Each finger of a gripper hangs on two parallel links so that its jaw stays upright. This is the undriven one, free on a pin at each end.

1. Pins of 8 mm, 144 mm apart, parallel; each runs in a bronze bush of 10 outside, 24 long, pressed into the link.
2. The finger's slot is 24.4 mm wide.
3. The driven link beside it has a half width of up to 8.5 mm. When the jaws are shut, the two centre lines are only 18.6 mm apart.
4. Force along the link: up to 5.5 kN, push or pull, with the jaws wide open at the drive's peak. Side load, along the pins: up to 60 N at the jaw, 243 mm from the pin in the gripper's body, when the gripper reaches out level with 10 kg. That is half the load and the finger's own weight.
5. Mud and rain; slow movement.
6. Two per gripper, 60 a year.

With a free pin at each end the link can only push or pull in the plane in which it swings, and its thickness bears the side load, so it needs no shape beyond a straight bar with round ends.

Its width is the tight dimension. Half of 16 mm plus the neighbour's 8.5 leaves 2 mm between the links when shut. The thickness is 24 mm, the bushes' full length, and leaves 0.2 each side in the finger's slot.

The weakest section is across a bush's bore, where 2 × 3 mm of wall remains: 5,500 / (6 × 24) = 38 MPa. The side load adds at most 60 × 243 / (6 × 24² / 6) = 25 MPa, if this link bears it alone. Together that is 63 MPa, light for 6061-T6. The pin presses on its bush with 5,500 / (8 × 24) = 29 MPa, and the side load adds up to 6 × 60 × 243 / (8 × 24²) = 19 MPa at the bush's ends. That is high for sintered bronze, so the bushes' wear is to be tested.

Milling from a block lets both bores be made in one clamping. That keeps them parallel and 144 mm apart, on which the jaws' alignment depends.

The part in build123d (millimetres):

```python
"""Inner link."""

import math
from build123d import *

GRIP_LINK_L = 144
GRIP_LINK_T = 24
GRIP_PIN = 8
DOWN = (Align.CENTER, Align.CENTER, Align.MAX)


def polar(r, angle):
    return r * math.cos(math.radians(angle)), r * math.sin(math.radians(angle))


def bar(a, ra, b, rb):
    """Two circles and the tangents between them."""
    turn, lean = math.degrees(math.atan2(b[1] - a[1], b[0] - a[0])), math.degrees(math.acos((ra - rb) / math.dist(a, b)))
    rim = [Vector(p) + Vector(polar(r, turn + t)) for p, r, t in ((a, ra, -lean), (b, rb, -lean), (b, rb, 0), (b, rb, lean), (a, ra, lean), (a, ra, 180))]
    with BuildSketch() as sketch:
        with BuildLine():
            Line(rim[0], rim[1])
            ThreePointArc(rim[1], rim[2], rim[3])
            Line(rim[3], rim[4])
            ThreePointArc(rim[4], rim[5], rim[0])
        make_face()
    return sketch.sketch


def facing(normal, at=0):
    """The plane of a face with that normal at that coordinate; points on it are the other two coordinates, in their order."""
    return normal[0] == "+", "xyz".index(normal[1]), at


def drill(face, points, d, depth):
    """Holes into a face."""
    forward, axis, at = face
    normal = [(1 if forward else -1) * (k == axis) for k in range(3)]
    with Locations(*[Plane((*p[:axis], at, *p[axis:]), z_dir=normal).location for p in points]):
        Cylinder(d / 2, depth, align=DOWN, mode=Mode.SUBTRACT)


ends = [(0, 0), (0, -GRIP_LINK_L)]
with BuildPart() as link:
    extrude(bar(ends[0], 8, ends[1], 8), GRIP_LINK_T / 2, both=True)
    drill(facing("-z", -GRIP_LINK_T / 2), ends, GRIP_PIN + 2, GRIP_LINK_T)

result = link.part
```
